Lower half of a pool robot's pump casing, on which the pump unit also swivels. Heights from its underside, the swivel face; x, y from the pump axis.

- Below: a bearing ring, bore 34.5 mm, notched like the locking plate so that lugs can pass. A locking plate, bore 34.4 mm, has four 31° notches out to radius 20.6 mm; twisted 43°, it must hang with its underside at −15.4.
- Above: the sealed base. Joint at +15, deck at +25.5, screws at (±48, ±51). Its rim opens at y 87 for the jet, x −19 to −5, and for flooding, x −3 to 17.
- Impeller: 40 mm, +4 to +20.3, clockwise from above.
- A paddle's pivot along −x at +15, 11.4 mm, flange 3 x 16 mm at x −69 to −66, is clamped between plate and base.

At 52 L/min the jet must push with 2 N and turn the unit against 0.038 N m. Hauling: 100 N, off-centre, at a cord's eye 76 mm from the axis. Keep fingers out. Sun, chlorine; 50,000 a year.

One ASA moulding does three jobs: casing, nozzle and swivel neck.

The spiral wall starts 3.5 mm from the impeller and opens to 19 mm in its turning direction. It rises to 0.1 mm under the base's deck. The outlet, about 14 x 22 mm, gives 2.4 N. It points 8° aside, so the jet passes 24 mm from the axis and turns the unit with 0.058 N m.

The neck is 34 mm outside and narrows the inlet to a 26 mm eye, crossed by four parallel bars as a finger guard. The floor clears the vanes by 1.2 mm.

The vanes turn 4 mm above the bars' underside. A cross of two 2 mm bars would not keep fingers out: each of its four openings would pass a 9.6 mm ball, and so a child's finger. The four bars, 1.5 mm wide and 5.5 mm from middle to middle, leave gaps of 4 mm at the eye. They cover 137 of its 531 mm² and cost the pump about 0.4 kPa more than the cross would. Even if all of that were lost from the jet's 4 kPa, 2.2 N and 0.052 N m would remain.

Four lugs, 28° wide and 4 mm thick, carry the locking plate. Hauled straight up by its eye, the unit pries on the far side of the bearing ring, 17 mm from the axis. One lug, 19 mm from the axis, then carries up to 100 x (76 + 17) / (19 + 17) = 260 N and bends with about 23 MPa; ASA yields at about 40 MPa. They are undercuts, so the mould has four slides.

Half a boss at the rim clamps the pivot. Four 3.5 mm holes drain the flooded space.

The part in build123d (millimetres):

```python
"""Pump plate. The ring's lower layer: volute, nozzle, and the neck on which the turret swivels.

Its underside, from which the brief counts heights, lies at z = 165.
"""

import math
from build123d import *

WALL = 2.5
DRAFT = 1  # degrees
CLEAR = 3.2
RING_TOP, RING_SEAM, RING_FOOT = 193, 180, 165
RING = [(21, -86, 7), (80, -38, 78), (80, 38, 78), (23, 87, 7)]
RING_TAPER = 1.2
PLATE_LEVELS = [(RING_FOOT, [(19, -81, 7), (64, -33, 62), (64, 35, 62), (22, 85, 7)]), (171, [(20, -83.5, 7), (73, -36, 71), (73, 37, 71), (22.3, 85.4, 7)]), (RING_SEAM, [(20.4, -84.8, 7), (78.8, -37.5, 77), (78.8, 37.5, 77), (22.5, 85.8, 7)])]
DECK, FLOOR = RING_TOP - WALL, RING_FOOT + 2.8
NOZZLE, FLOOD_PORT = (-19, -5), (-3, 17)
VOLUTE = [  # its nozzle points 8 degrees aside, so that the jet turns the turret with 0.06 N m
    (NOZZLE[1] + 1.8, 100, 0), (NOZZLE[0] + 1.8, 100, 0), (NOZZLE[0] - 4.5, 55, 25), (-39, 16, 40), (-39, -33, 33), (29, -33, 28), (25, 23.5, 23), (-19, 23.5, 2.6), (NOZZLE[1] - 5, 51, 30),
]
PUMP_SCREWS = [(x, y) for x in (-48, 48) for y in (-51, 51)]
BILGE_HOLES = [(x, y) for x in (-60, 60) for y in (-37, 37)]
VENT_NOTCHES = [(67, -41), (67, 41)]
NECK_D = 34
NECK_END = 145.6
EYE_D = 26
GUARD_W, GUARD_X = 1.5, (-8.25, -2.75, 2.75, 8.25)  # the finger guard's bars: they leave gaps of 4
LUG_ANGLE = 14
LUG_OUT = 3.2
LOCK_Z = 149.6
BARREL_COLLAR = 21
PIVOT_D = 11.4
PIVOT_BOSS_X, PIVOT_FLANGE = -83.5, (-69, 3, 16)  # flange: outer face, thickness, width
SIDE = Plane.YZ  # sketches in (y, z), drawn along x
FRONT = Plane.XZ  # sketches in (x, z), drawn along -y


def sin(degrees):
    return math.sin(math.radians(degrees))


def cos(degrees):
    return math.cos(math.radians(degrees))


def tan(degrees):
    return math.tan(math.radians(degrees))


def polar(r, degrees):
    return r * cos(degrees), r * sin(degrees)


def whole(half):
    """An outline from its right half."""
    return [*half, *((-c[0], *c[1:]) for c in reversed(half))]


def oblong(w, h, r=0, x=0, y=0):
    return [(x + a * w / 2, y + b * h / 2, r) for a, b in ((1, -1), (1, 1), (-1, 1), (-1, -1))]


def inward(corners):
    """The inward normal of the side that follows each corner."""
    points = [Vector(c[0], c[1]) for c in corners]
    sides = list(zip(points, points[1:] + points[:1]))
    hand = math.copysign(1, sum(a.cross(b).Z for a, b in sides))
    return [Vector(a.Y - b.Y, b.X - a.X).normalized() * hand for a, b in sides]


def set_in(corners, inset):
    """The corners of an outline that is set in by one size, or by one for each corner."""
    insets, normals, moved = inset if isinstance(inset, list) else [inset] * len(corners), inward(corners), []
    for i, (x, y, *r) in enumerate(corners):
        a, b = normals[i - 1], normals[i]
        shift = (a + b) * (insets[i] / (1 + a.dot(b)))
        convex = math.copysign(1, (Vector(*corners[i - 1][:2]) - Vector(x, y)).dot(b))
        moved.append((x + shift.X, y + shift.Y, max(r[0] - convex * insets[i], 0.4) if any(r) else 0))
    return moved


def outline(corners, inset=0):
    """A closed wire of lines and corner arcs."""
    corners = set_in(corners, inset)
    points, turns = [Vector(x, y) for x, y, _ in corners], []
    for i, (p, (_, _, r)) in enumerate(zip(points, corners)):
        back, on = (points[i - 1] - p).normalized(), (points[(i + 1) % len(points)] - p).normalized()
        half = math.radians(back.get_angle(on)) / 2
        turns.append([p + back * (r / math.tan(half)), p + (back + on).normalized() * (r / math.sin(half) - r), p + on * (r / math.tan(half))] if r else [p])
    edges = []
    for turn, following in zip(turns, turns[1:] + turns[:1]):
        if len(turn) == 3:
            edges.append(Edge.make_three_point_arc(*turn))
        edges.append(Edge.make_line(turn[-1], following[0]))
    return Wire(edges)


def sketch(corners, at=0, plane=Plane.XY, inset=0):
    """The outline as a face that looks along the plane's normal."""
    face = Face(outline(corners, inset))
    return plane.offset(at) * (face if face.normal_at().Z > 0 else -face)


def section(points):
    """A half section in (radius, z), to revolve about z."""
    return sketch(points, plane=FRONT)


def drafted(corners, start, end, draft=DRAFT, plane=Plane.XY, inset=0):
    """A prism that has the outline at start and narrows toward end."""
    return Solid.make_loft([plane.offset(at) * outline(corners, inset + abs(at - start) * tan(draft)) for at in (start, end)], ruled=True)


def slab(corners, start, end, plane, inset=0):
    return Solid.extrude(sketch(corners, start, plane, inset), plane.z_dir * (end - start))


def peg(d, start, end, draft=DRAFT, plane=Plane.XY):
    """A round boss or core pin that has the diameter at start and narrows toward end."""
    base = Plane(plane.offset(start).origin, x_dir=plane.x_dir, z_dir=plane.z_dir * math.copysign(1, end - start))
    if not draft:
        return Solid.make_cylinder(d / 2, abs(end - start), base)
    return Solid.make_cone(d / 2, d / 2 - abs(end - start) * tan(draft), abs(end - start), base)


def level_wires(levels, inset, ruled):
    """The outlines of (z, corners) levels; the inset is measured square to the leaning walls."""
    wires = []
    for k, (z, corners) in enumerate(levels):
        normals, insets = inward(corners), []
        for i, c in enumerate(corners):
            leans = [max(abs(Vector(other[i][0] - c[0], other[i][1] - c[1]).dot(n)) for n in (normals[i - 1], normals[i])) / abs(height - z) for height, other in levels[max(k - 1, 0):k + 2] if height != z]
            insets.append(inset * min(math.hypot(1, max(leans) if ruled else sum(leans) / len(leans)), 2.2))
        wires.append(Plane.XY.offset(z) * outline(corners, insets))
    return wires


def lofted(levels, inset=0, ruled=True):
    return Solid.make_loft(level_wires(levels, inset, ruled), ruled)


def sector(r0, r1, start, end):
    """A face between two radii and two angles."""
    arcs = [Edge.make_three_point_arc(*(polar(r, a) for a in angles)) for r, angles in ((r1, (start, (start + end) / 2, end)), (r0, (end, (start + end) / 2, start)))]
    return Face(Wire([arcs[0], Edge.make_line(polar(r1, end), polar(r0, end)), arcs[1], Edge.make_line(polar(r0, start), polar(r1, start))]))


def ring_wall(start, end, inset, draft=0.7):
    return drafted(whole(RING), start, end, draft, inset=inset)


def notches(spots, z):
    """Places of the vent notches in a rim, on both sides, each looking outward."""
    return [Pos(side * x, y, z) * Rot(0, 0, math.degrees(math.atan2(y, side * x))) for x, y in spots for side in (1, -1)]


def pivot_seat():
    """The room for the paddle's pivot between the two layers of the ring."""
    x, t, w = PIVOT_FLANGE
    with BuildPart() as seat:
        add(Pos(0, 0, RING_SEAM) * peg(PIVOT_D + 0.1, -95, x + 1, 0, SIDE))
        for end in (RING_SEAM - 7.2, DECK):
            add(drafted(oblong(t + 0.4, w + 0.5, 0, x + t / 2), RING_SEAM, end, 0.7))
    return seat.part


def pivot_boss(side):
    """Half the boss that clamps the paddle's pivot: above the ring's seam for side 1, below it for -1."""
    with BuildPart() as boss:
        add(Pos(0, 0, RING_SEAM) * peg(BARREL_COLLAR - 1.8, -70, PIVOT_BOSS_X, plane=SIDE))
        add(drafted(oblong(200, 60, 0, PIVOT_BOSS_X + 100), RING_SEAM, RING_SEAM + side * 12), mode=Mode.INTERSECT)
    return boss.part


def pivot_pocket(end):
    """The walls round the pivot's flange."""
    x, t, w = PIVOT_FLANGE
    return drafted(oblong(t + 4.6, w + 4.6, 1, x + t / 2), RING_SEAM, end, -0.7)


def base_room(inset=0):
    return ring_wall(RING_SEAM - 1, DECK, RING_TAPER + 2 + inset)


def plate_body(inset=0):
    levels = [(z, whole(half)) for z, half in PLATE_LEVELS]
    if inset:
        levels[-1] = (RING_SEAM + 1, levels[-1][1])
    with BuildPart() as body:
        add(lofted(levels, inset * 0.8))
        if inset:
            split(bisect_by=Plane.XY.offset(RING_FOOT + inset * (FLOOR - RING_FOOT) / WALL), keep=Keep.TOP)
        else:
            revolve(section([(NECK_D / 2, RING_FOOT), (100, RING_FOOT + 70 * tan(0.8)), (100, 160), (NECK_D / 2, 160)]), Axis.Z, mode=Mode.SUBTRACT)
    return body.part


neck, eye = NECK_D / 2, EYE_D / 2
with BuildPart() as volute:
    add(drafted(VOLUTE, FLOOR - 1, DECK - 0.1, 0.6, inset=-2.2))
    add(plate_body(1.5).split(Plane.XY.offset(RING_SEAM), Keep.BOTTOM) + base_room(0.35), mode=Mode.INTERSECT)
with BuildPart() as plate:
    add([plate_body(), pivot_boss(-1)])
    add(plate_body(WALL), mode=Mode.SUBTRACT)
    add(volute.part)
    add(drafted(VOLUTE, FLOOR, DECK + 1, -0.6), mode=Mode.SUBTRACT)
    add(drafted(oblong(FLOOD_PORT[1] - FLOOD_PORT[0] - 0.8, 14, 0, sum(FLOOD_PORT) / 2, 87), FLOOR, RING_SEAM + 1, -0.7), mode=Mode.SUBTRACT)
    add(pivot_pocket(RING_FOOT) & plate_body(0.5))
    add(pivot_seat(), mode=Mode.SUBTRACT)
    with Locations(*notches(VENT_NOTCHES, RING_SEAM)):
        Box(10, 4, 2.4, mode=Mode.SUBTRACT)
    add([Pos(x, y) * peg(11, RING_FOOT, RING_SEAM) & plate_body(0.5) for x, y in PUMP_SCREWS])
    with Locations(*BILGE_HOLES):
        add(peg(3.5, RING_FOOT - 1, RING_SEAM - 3, 0), mode=Mode.SUBTRACT)
    with Locations(*PUMP_SCREWS):
        add(peg(6.6, RING_SEAM - 3.5, RING_FOOT - 1, -DRAFT), mode=Mode.SUBTRACT)
        add(peg(CLEAR, RING_SEAM - 4, RING_SEAM + 1, 0), mode=Mode.SUBTRACT)

    # Neck, funnel inlet with its finger guard, and the four lugs of the twist lock
    revolve(section([(neck, RING_FOOT + 1), (neck - 0.25, NECK_END), (neck - 2.3, NECK_END), (neck - 2.7, RING_FOOT + 1)]), Axis.Z)
    revolve(section([(0, FLOOR + 1), (eye, FLOOR + 1), (eye, FLOOR - 0.8), (neck - 2.8, RING_FOOT), (neck - 2.8, RING_FOOT - 1), (0, RING_FOOT - 1)]), Axis.Z, mode=Mode.SUBTRACT)
    add([slab(oblong(GUARD_W, 2 * math.sqrt((eye + 2)**2 - x**2), 0, x), RING_FOOT, FLOOR - 0.3, Plane.XY) for x in GUARD_X])  # they end within the neck's wall
    with PolarLocations(0, 4):
        add(Solid.extrude(Pos(0, 0, NECK_END) * sector(neck - 1, neck + LUG_OUT, -LUG_ANGLE, LUG_ANGLE), (0, 0, LOCK_Z - NECK_END)))

result = plate.part
```
